In a lamp's tilt joint, a chrome-plated brass blade with an 8 mm round eye turns in a slot. We need the piece between that blade and the disc springs that press on it. It must give steady friction and keep the blade's motion from reaching the springs and their M3 screw, which could otherwise work loose.

The slot is 2.7 mm wide and the blade takes 2 mm of it; leave some play for assembly. The slot's flat floor is 4.5 mm below the pivot axis, and its walls are about 8.4 mm wide there. The springs are 6 mm outside and 3.2 mm inside. They press with about 117 N, and friction on the blade acts at a mean radius of 2.5 mm.

The joint is greased and moves a few times a week. 50,000 a year.

One face drags this washer round with 0.12 × 117 × 2.5 = 35 N mm. A round washer would pass that on to the springs, so the lower half is square: 8 mm wide and reaching 4.5 mm below the hole's centre, where it stands on the slot's floor. Beside the rounded corner, 3.7 mm out from the axis, the floor takes about 9.5 N.

The upper half is round, 8 mm across like the blade's eye, and covers the whole 6 mm spring. The hole is 3.2 mm for the M3 screw. At 0.5 mm thick, the washer leaves 0.2 mm of play in the slot beside the blade.

Phosphor bronze slides well on the blade's chrome under grease. Hard strip is pierced and blanked in a compound die, which keeps hole and outline true to each other. The foot's corners are rounded to 0.3 mm for the die.

CAD program (FreeCAD, mm):

```python
"""Friction washer. Its square foot stands on the slot's floor, so that the blade can't turn the springs or the screw."""

import FreeCAD as App
import Part
from FreeCAD import Vector

SLOT_UNDER = 4.5
PIVOT_HOLE = 3.2
TONGUE_D = 8
WASHER_T, WASHER_R = 0.5, 0.3

foot = Part.makePolygon([
    Vector(-TONGUE_D / 2, 0, 0),
    Vector(-TONGUE_D / 2, -SLOT_UNDER, 0),
    Vector(TONGUE_D / 2, -SLOT_UNDER, 0),
    Vector(TONGUE_D / 2, 0, 0),
])
arc = Part.Arc(
    Vector(TONGUE_D / 2, 0, 0),
    Vector(0, TONGUE_D / 2, 0),
    Vector(-TONGUE_D / 2, 0, 0),
).toShape()
washer = Part.Face(Part.Wire(foot.Edges + [arc])).extrude(Vector(0, 0, WASHER_T))

corners = [
    e for e in washer.Edges
    if e.BoundBox.XLength < 0.01 and e.BoundBox.YMax < -SLOT_UNDER + 0.01
]
washer = washer.makeFillet(WASHER_R, corners)

result = washer.cut(Part.makeCylinder(PIVOT_HOLE / 2, WASHER_T + 2, Vector(0, 0, -1)))
Part.show(result)
```
